We need 6,000 a year of the gripping face for a drill vise's fixed jaw. It must hold flat work, and round bar of 6 to 20 mm, either upright or lying along the jaw.

It stands on a ledge 4.5 mm deep, against a flat iron seat 125 mm wide and 20 mm high. Measured from the ledge, two tapped M6 holes lie 11 mm up, 50 mm apart about the centre. The screws are M6x16 countersunk, with heads 13.44 mm across, and the iron is about 12 mm thick at the holes. The vise's ways lie 6 mm below the ledge. The opposing face is plain, 125 mm wide, and ends 22 mm above the ledge.

Clamping force reaches 9.6 kN and may fall on the top edge. Expect chips and cutting fluid, and work that is harder than iron.

C45 flat bar is milled, drilled, hardened, ground and blackened, so chips and hard work do not dent it as they would iron. It has no threads, which would be brittle once hardened.

The plate is 125 x 22 mm, matching the opposing face. Three upright V-grooves, 37.5 mm apart, and one lengthwise groove hold the bars. Each is 90 degrees, 2 mm deep and 4 mm wide. A rounded relief 1.5 mm wide at the root guards against quench cracks. The lengthwise groove is 9.5 mm up, so a lying 20 mm bar clears the ways by 5.5 mm.

That groove runs across the screw heads, so the countersinks start 2 mm below the face. With 3.7 mm of countersink, a 6 mm plate would keep only 0.3 mm under the heads. At 10 mm thick, 4.3 mm remains. The outer upright grooves pass 3.5 mm outside the screw recesses.

CAD program (CadQuery, mm):

```python
"""Fixed plate. The origin is the centre of its back, 11 mm above the ledge.

PLATE_Z (the ledge), VEE_Z and PLATE_SCREW_Z are heights above the vise's underside.
"""

import cadquery as cq

JAW_W = 125
PLATE_Z = 43
PLATE_H = 22
FIXED_T = 10
VEE_DEPTH, VEE_Z, VEE_PITCH = 2, 52.5, 37.5
RELIEF_D, RELIEF_DEPTH = 1.5, 2.2  # rounds each groove's root against quench cracks
PLATE_SCREW_PITCH = 50
FIXED_SINK = 2  # counterbore that keeps the heads below the grooves
M6_CLEAR = 6.6
SINK_D = 14
PLATE_SCREW_Z = PLATE_Z + PLATE_H / 2


def jaw_plate(thickness, sink=0):
    """A jaw plate lying on its back, long in X, its top edge toward +Y."""
    screws = [(-PLATE_SCREW_PITCH / 2, 0), (PLATE_SCREW_PITCH / 2, 0)]
    plate = cq.Workplane("XY").box(JAW_W, PLATE_H, thickness, centered=(True, True, False))
    if sink:
        plate = (
            plate.copyWorkplane(cq.Workplane("XY", origin=(0, 0, thickness)))
            .pushPoints(screws)
            .circle(SINK_D / 2)
            .cutBlind(-sink)
        )
    return (
        plate.copyWorkplane(cq.Workplane("XY", origin=(0, 0, thickness - sink)))
        .pushPoints(screws)
        .cskHole(M6_CLEAR, SINK_D, 90)
    )


def vee(plane, origin, length):
    """A vee groove with a relieved root, running both ways from its origin."""
    r = RELIEF_D / 2
    return (
        cq.Workplane(plane, origin=origin)
        .moveTo(-VEE_DEPTH, 0)
        .lineTo(-r, r - VEE_DEPTH)
        .lineTo(-r, r - RELIEF_DEPTH)
        .threePointArc((0, -RELIEF_DEPTH), (r, r - RELIEF_DEPTH))
        .lineTo(r, r - VEE_DEPTH)
        .lineTo(VEE_DEPTH, 0)
        .close()
        .extrude(length, both=True)
    )


plate = jaw_plate(FIXED_T, FIXED_SINK)
for x in (-VEE_PITCH, 0, VEE_PITCH):
    plate = plate.cut(vee("XZ", (x, 0, FIXED_T), PLATE_H))
plate = plate.cut(vee("YZ", (0, VEE_Z - PLATE_SCREW_Z, FIXED_T), JAW_W))

result = plate
```
